- Carries three motor drivers and a control board in a covered bay, and leads their heat outside.
- Datum: machine centreline, z from the floor.
- The bay's wall in front has an opening from y -189 to 257, from z 440 up through its top. Four M5 screws come through it at y -198 and 266, z 470 and 560.
- The battery box stands 15.5 mm in front of the plate and covers the whole opening. The gap between them is all but closed below.
- A foam seal under the cover must find a seat at z 575.5, right across the opening.
- Drivers: centres y -140, -35 and 70, z 506; M5 screws 70 x 122 apart; 0.56 kg each.
- Board: centre y 193, z 502; six M3 standoffs in three columns 60 apart, two rows 90 apart.
- Heat: about 13 W in light work. At full load about 100 W, with fans blowing through the bay.
- Rain outside. 400 a year.

The plate closes the opening as well as cooling the drivers, so it is one sheet of aluminium 482 x 147.5 mm. It overlaps the wall by 18 mm at each side and 12 mm below, enough for a bed of sealant.

Its top edge ends at z 575.5 and is the seal's only seat across the opening. That calls for thickness, and so do the threads: 6 mm gives an M5 screw 1.2 diameters of grip. All 16 M5 and six M3 holes are tapped straight into the plate, with no nuts on the wet side.

About 0.060 m² faces outward, but into the narrow gap in front of the battery box. Even in free air, bare aluminium sheds only about 6 W/m²K, and 13 W would warm it by 36 K. In the gap it gets hotter, so the fans must run in light work too. At full load the plate alone isn't enough, and the fans must take most of the heat. That has to be tested.

5052 resists weather bare, so it needs no coating.

CAD program (build123d, mm):

```python
"""Driver plate. Closes the bulkhead's window, bedded in sealant, and takes the drivers' heat out of the bay.

Drawn lying flat: x here is the machine's y (to the right), y here is the height from the floor, and z = 0 is the face toward the bulkhead."""

from build123d import *

SIDES = (-1, 1)  # left, right


def square(dx, dy, at=(0, 0)):
    return [(at[0] + i * dx / 2, at[1] + j * dy / 2) for i in SIDES for j in SIDES]


SKIN_T = 1.5
TOP_Z = 580
SEAL_GAP = 3
BAY_TOP = TOP_Z - SKIN_T - SEAL_GAP
SINK_Y, SINK_Z, SINK_T = (-207, 275), (428, BAY_TOP), 6
SINK_SCREWS = [(y, z) for y in (SINK_Y[0] + 9, SINK_Y[1] - 9) for z in (470, 560)]
DRIVER_YS = (-140, -35, 70)
DRIVER_Z = 506
DRIVER_SCREWS = square(70, 122)
BOARD_AT = (193, 502)
BOARD_SIZE = (130, 100)
BOARD_HOLES = [(i * (BOARD_SIZE[0] / 2 - 5), j * (BOARD_SIZE[1] / 2 - 5)) for i in (-1, 0, 1) for j in SIDES]


def holes(places, d):
    """Cuts round holes in the sketch being drawn."""
    add([Face(Wire.make_circle(d / 2)).moved(Location(place)) for place in places], mode=Mode.SUBTRACT)


SINK_M5 = SINK_SCREWS + [(y + u, DRIVER_Z + v) for y in DRIVER_YS for u, v in DRIVER_SCREWS]
SINK_M3 = [(BOARD_AT[0] + u, BOARD_AT[1] + v) for u, v in BOARD_HOLES]

with BuildPart() as plate:
    with BuildSketch():
        with Locations((sum(SINK_Y) / 2, sum(SINK_Z) / 2)):
            RectangleRounded(SINK_Y[1] - SINK_Y[0], SINK_Z[1] - SINK_Z[0], 4)
        holes(SINK_M5, 5)
        holes(SINK_M3, 3)
    extrude(amount=SINK_T)

result = plate.part
```
